This shell closes the drone's front and carries its sensors. Datum: centre line, arm plane; −y is forward.

- Bulkhead at y −490, screws at x ±84, z 76 and −200.
- Cheeks, glued on at x ±106.
- Gimbal, 1.8 kg, on four M4 rubber mounts at x ±48, y −785 and −705, seats at z −209; floor at z −216. Its 60 mm motor sways 3 mm. A lug 31 to 37 from its axis must stop at ±165°.
- Barrel camera, 0.53 kg and 88 across, axis at z 80, on an M8 foot at y −758, z −30.
- Flight camera, M32 thread, in the front face.
- Three lamp boards, screws 74 apart: two behind the face, one behind the slope above it. The face's lenses sit in a panel glued on it, the slope's two in the shell itself.
- 77 GHz radar looking forward from y −796, z −50, ears at x ±41.

Splashing rain, 0 to 40 °C. Forty a year.

So many seats at different angles, with undercuts behind them, would need a costly mould for 40 pieces. I print the shell in PA12 powder, standing on its rear edge, and build the seats in.

The wall is 2.5 mm. At 77 GHz the wave is 3.9 mm long in air and about 2.5 in nylon, so the radar sees through a wall of two half waves. The radar sits on two bosses right behind it.

A channel 128 mm wide runs up the forehead and clears the barrel camera. Its floor thickens to 6 mm under the camera's M8 foot. Along each cheek an inner flange gives the glue a wider face. If it followed only the outer hull, it would die out on the raised floor near y −740, and the last 250 mm of each seam, beside the gimbal's rear mounts, would have only the wall's 2.5 mm to glue. So it runs on along the floor to the bulkhead, 6.5 mm high inside, which makes the face 9 mm high with the wall. The glue gets that height only if the cheeks match it: their designer is asked to run their flanges on to the bulkhead too, 2.5 mm thick and 6.5 mm high.

The gimbal's mounts meet four round seats in the floor. An 80 mm opening leaves the lug 3 mm to sway. A tooth at its front reaches in to 33 mm from the axis, 3 from the motor, and catches the lug at 165°. Bosses 11 across and 15 long take the bulkhead's tapping screws; short posts carry the lamp boards.

The model, in CadQuery:

```python
"""Nose."""

import math
import cadquery as cq

CLEAR = {3: 3.4, 4: 4.5, 5: 5.5, 6: 6.6, 8: 9}
PILOT = {2.2: 1.7, 4.2: 3.3}
NOSE_Y = -490
DAMPER_H = 15
SHELL_T, NOSE_R, NOSE_SEAM = 2.5, 7, 106
FACE_LOW, FACE_TOP = (102, -828, -216), (84, -845, -104)
CORNER_TOP, CHEEK_TOP, CHEEK_LOW = (150, -790, -92), (276, -520, 26), (270, -520, -232)
BROW, FOREHEAD, CREST, RIDGE = (80, -792, -10), (110, -680, 50), (214, NOSE_Y, 80), (0, NOSE_Y, 103)
KEEL = (246, NOSE_Y, -250)
TUNNEL = [(-190, -260), (-160, -216), (160, -216), (190, -260)]  # room for the gimbal to turn
SCOOP_X, SCOOP = 64, [(-880, -92), (-829, -92), (-796, -30), (-720, -30), (-520, 105), (-880, 105)]  # the channel up the forehead (y, z)
BOSS_D, BOSS_L = 11, 15
NOSE_BOSSES = [((84, 76), 90), ((84, -200), 270)]  # place on the bulkhead, and the way of its web
LONG_LENS = (31, 11)
ROUND_LENS = 12
LENS_PLAY = 0.1
LAMP_HOLES = 37
LAMP_PITCH = 22
LAMP_BOSS = 7
LEFT_LAMP, RIGHT_LAMP = (-60, 0, 90), (57, 0, 108)  # on the face: across, up, turn
EYE_THREAD = 32
RADAR_SIZE, RADAR_FACE, RADAR_HOLES, RADAR_EAR = (64, 26, 16), (0, -796, -50), 41, (12, 3)  # right behind the channel's front wall, over the status bar; ear: width and thickness
TOP_LEAD = (-572, 68)  # where it enters the nose
SHELF_T = 6  # the nose's wall under the top camera
TOWER_Y = -758
GIMBAL = (0, -745, -332)
SERVO_D = 60
SERVO_H = 24
YAW_FACE = 114
YAW_STOP = 165
YAW_LUG = (31, 37, 7)
YAW_LUG_H = 8
GIMBAL_SWAY = 3  # room in the nose's floor for the dampers to give
MOUNT_SPOTS = (48, 40)
MOUNT_RECESS = 2.6
SIDES = (1, -1)
THROUGH = 3000


def sin(degrees):
    return math.sin(math.radians(degrees))


def cos(degrees):
    return math.cos(math.radians(degrees))


def at(origin, z=(0, 0, 1), x=(1, 0, 0)):
    return cq.Location(cq.Plane(origin, x, z))


def quad(x, y):
    return [(x, y), (-x, y), (-x, -y), (x, -y)]


def prism(points, start, end, plane="XY"):
    """An outline, extruded from start to end along the plane's normal."""
    return cq.Workplane(plane).workplane(offset=start).polyline(points).close().extrude(end - start)


def shifted(points, by):
    """The polyline moved to its left."""
    pairs = list(zip(points, points[1:]))
    normals = [((a[1] - b[1]) / math.dist(a, b), (b[0] - a[0]) / math.dist(a, b)) for a, b in pairs]
    corners = zip([normals[0], *normals], [*normals, normals[-1]])
    return [tuple(p[i] + by * (m[i] + n[i]) / (1 + m[0] * n[0] + m[1] * n[1]) for i in (0, 1)) for p, (m, n) in zip(points, corners)]


def rods(d, places, length):
    """Cylinders along z of each place."""
    return cq.Workplane().newObject([cq.Workplane(cq.Plane(p)).circle(d / 2).extrude(length).val() for p in places])


def drill(body, d, places, depth):
    """Holes along -z of each place, to a depth."""
    return body.cut(rods(d, places, -depth))


def under(plane, offset):
    """All the room below a plane, moved along its normal."""
    return cq.Workplane(plane).workplane(offset=offset).rect(4 * THROUGH, 4 * THROUGH).extrude(-4 * THROUGH)


def facet(a, b, c, inside):
    """The plane through three corners, facing away from a point inside."""
    a, b, c = cq.Vector(a), cq.Vector(b), cq.Vector(c)
    normal = (b - a).cross(c - a)
    return cq.Plane(a, b - a, normal if normal.dot(a - cq.Vector(inside)) > 0 else -normal)


def faceted(facets, radius, grow=0):
    """A convex body with rounded edges, symmetric about x = 0, from the facets of its right half."""
    flip = lambda v: cq.Vector(-v.x, v.y, v.z)
    both = [*facets, *[cq.Plane(flip(f.origin), flip(f.xDir), flip(f.zDir)) for f in facets if abs(f.zDir.x) > 1e-6]]
    core = cq.Workplane().box(4000, 4000, 4000)
    for plane in both:
        core = core.intersect(under(plane, -radius))
    shells = core.solids().shell(radius + grow).shells().vals()
    return cq.Workplane(obj=cq.Solid.makeSolid(max(shells, key=lambda s: s.Area())))


SECTION = cq.Plane((0, 0, 0), (-1, 0, 0), (0, 1, 0))  # across the fuselage, for symmetric outlines; its normal is +y
BELLY_DOWN = (0, 0, -1)


def other_side(p):
    return (-p[0], *p[1:])


def nose_facets():
    corners = {"face": (FACE_LOW, FACE_TOP, other_side(FACE_TOP)), "corner": (FACE_LOW, FACE_TOP, CORNER_TOP), "cheek": (CORNER_TOP, CHEEK_TOP, CHEEK_LOW),
               "flank": (CHEEK_TOP, CHEEK_LOW, (CHEEK_TOP[0], 0, CHEEK_TOP[2])), "chin": ((152, -776, -196), CHEEK_LOW, KEEL), "floor": (FACE_LOW, other_side(FACE_LOW), KEEL),
               "brow": (FACE_TOP, other_side(FACE_TOP), BROW), "temple": (FACE_TOP, CORNER_TOP, BROW), "forehead": (BROW, other_side(BROW), FOREHEAD),
               "shoulder": (CORNER_TOP, CHEEK_TOP, (140, -700, 14)), "upper shoulder": (CHEEK_TOP, CREST, (CHEEK_TOP[0], NOSE_Y, CHEEK_TOP[2] + 3)),
               "crown": (FOREHEAD, CREST, RIDGE), "back": ((0, -440, 0), (100, -440, 0), (0, -440, 100))}
    return {name: facet(*c, (0, -560, -80)) for name, c in corners.items()}


def face_frame():
    """On the nose's face: x across, y up."""
    return at((0, (FACE_LOW[1] + FACE_TOP[1]) / 2, (FACE_LOW[2] + FACE_TOP[2]) / 2), nose_facets()["face"].zDir)


def lamp_frames():
    (y0, z0), (y1, z1) = SCOOP[1:3]
    bar = at((0, y0 + 0.36 * (y1 - y0), z0 + 0.36 * (z1 - z0)), (0, z0 - z1, y1 - y0))
    return [*[face_frame() * cq.Location((u, v, 0), (0, 0, 1), turn) for u, v, turn in (LEFT_LAMP, RIGHT_LAMP)], bar]


def lamp_windows(frame, long, play):
    """The windows of one lamp board: two long ones, or three round."""
    board = cq.Workplane(cq.Plane(frame))
    if long:
        windows = board.rarray(LONG_LENS[0] + 2, 1, 2, 1).slot2D(LONG_LENS[0] + 2 * play, LONG_LENS[1] + 2 * play)
    else:
        windows = board.rarray(LAMP_PITCH, 1, 3, 1).circle(ROUND_LENS / 2 + play)
    return windows.extrude(-SHELL_T)


def nose_form(inset):
    """The outside of the nose, or the room that lies inset within it."""
    return (
        faceted(list(nose_facets().values()), NOSE_R, -inset)
        .cut(prism(shifted(TUNNEL, inset), -900, -400, SECTION))
        .cut(prism(shifted(SCOOP, -inset), -SCOOP_X - inset, SCOOP_X + inset, "YZ"))
    )


def nose_piece(x0, x1, seams, bosses):
    """The shell between two seams, with a flange along each seam and bosses for the bulkhead."""
    # leaves the flanges 6.5 high inside, along the raised floor too
    core = faceted(list(nose_facets().values()), NOSE_R + 4, -9).cut(prism(shifted(TUNNEL, 9), -900, -400, SECTION))
    stiffeners = cq.Workplane().pushPoints([(x, -650, -80) for x in seams]).box(2 * SHELL_T, 500, 400).cut(core)
    for (x, z), turn in bosses:
        seat = cq.Plane((x, NOSE_Y, z), (cos(turn), 0, sin(turn)), (0, -1, 0))
        stiffeners = (
            stiffeners
            .union(cq.Workplane(seat).circle(BOSS_D / 2).extrude(BOSS_L))
            .union(cq.Workplane(seat).box(26, 4, BOSS_L, centered=(False, True, False)))
        )
    room = nose_form(SHELL_T).cut(stiffeners)
    piece = (
        nose_form(0)
        .cut(room)
        .intersect(prism([(x0, -900), (x1, -900), (x1, NOSE_Y), (x0, NOSE_Y)], -300, 200))
    )
    return drill(piece, PILOT[4.2], [at((x, NOSE_Y, z), (0, 1, 0)) for (x, z), _ in bosses], BOSS_L - 1.5)


def nose_bosses():
    return [((s * x, z), turn) for (x, z), turn in NOSE_BOSSES for s in SIDES]


def mount_height():
    """The gimbal plate's underside, over the gimbal's centre."""
    return YAW_FACE + SERVO_H


def radar_frame():
    return at(RADAR_FACE, (0, -1, 0))


def radar_seats():
    """Where the radar's ears meet their bosses; z looks back."""
    return [radar_frame() * cq.Location((s * RADAR_HOLES, 0, RADAR_EAR[1] - RADAR_SIZE[2])) * FLIP for s in SIDES]


def sector(inner, outer, half, middle=90):
    """A stop's outline; its flanks point at the axis."""
    return [(r * cos(middle + s * half), r * sin(middle + s * half)) for r, s in ((inner, -1), (outer, -1), (outer, 1), (inner, 1))]


FLIP = cq.Location((0, 0, 0), (1, 0, 0), 180)

gimbal, floor, shelf = cq.Location(GIMBAL), TUNNEL[1][1], SCOOP[2][1]

radar_bosses = rods(BOSS_D - 1, radar_seats(), -2 * RADAR_SIZE[2])
radar_bosses = under(cq.Plane(lamp_frames()[2]), -1).intersect(radar_bosses)
radar_bosses = drill(radar_bosses, PILOT[4.2], radar_seats(), BOSS_L - 3)

nose = nose_piece(-NOSE_SEAM, NOSE_SEAM, (-NOSE_SEAM, NOSE_SEAM), nose_bosses()).union(radar_bosses)

# seats of the gimbal's dampers
seats = [at((x, GIMBAL[1] + y, floor + 1)) for x, y in quad(*MOUNT_SPOTS)]
nose = nose.union(rods(22, seats, GIMBAL[2] + mount_height() - DAMPER_H - floor - 1))
for d, depth in ((CLEAR[4], 10), (8.6, MOUNT_RECESS)):
    nose = drill(nose, d, [at((x, GIMBAL[1] + y, floor), BELLY_DOWN) for x, y in quad(*MOUNT_SPOTS)], depth)
nose = drill(nose, SERVO_D + 2 * GIMBAL_SWAY, [gimbal * cq.Location((0, 0, YAW_FACE + 12))], 20)

# the way of the yaw arm's lug; a tooth in front stops it
yaw_plane = cq.Plane(gimbal * cq.Location((0, 0, YAW_FACE)))
tooth = prism(sector(SERVO_D / 2, SERVO_D, 180 - YAW_STOP - YAW_LUG[2], 270), 0, YAW_LUG_H, yaw_plane)
nose = nose.cut(cq.Workplane(yaw_plane).circle(YAW_LUG[1] + GIMBAL_SWAY).extrude(YAW_LUG_H).cut(tooth))

nose = drill(nose, EYE_THREAD + 0.6, [face_frame()], 6)
for k, frame in enumerate(lamp_frames()):
    ends = [frame * cq.Location((s * LAMP_HOLES, 0, -SHELL_T - LAMP_BOSS)) * FLIP for s in SIDES]
    nose = nose.union(rods(6, ends, -(LAMP_BOSS + 1)))
    nose = drill(nose, PILOT[2.2], ends, LAMP_BOSS - 0.5)
    nose = nose.cut(lamp_windows(frame, k != 1, LENS_PLAY if k == 2 else -1))

nose = nose.union(
    cq.Workplane(origin=(0, TOWER_Y, shelf - SHELF_T))
    .box(2 * SCOOP_X + SHELL_T, 70, SHELF_T - 1, centered=(True, True, False))
)
nose = drill(nose, CLEAR[8], [at((0, TOWER_Y, shelf))], SHELF_T)
nose = drill(nose, 6, [at((0, TOP_LEAD[0] - 20, TOP_LEAD[1]), (0, -1, 0))], 40)  # the top camera's lead

result = nose
```
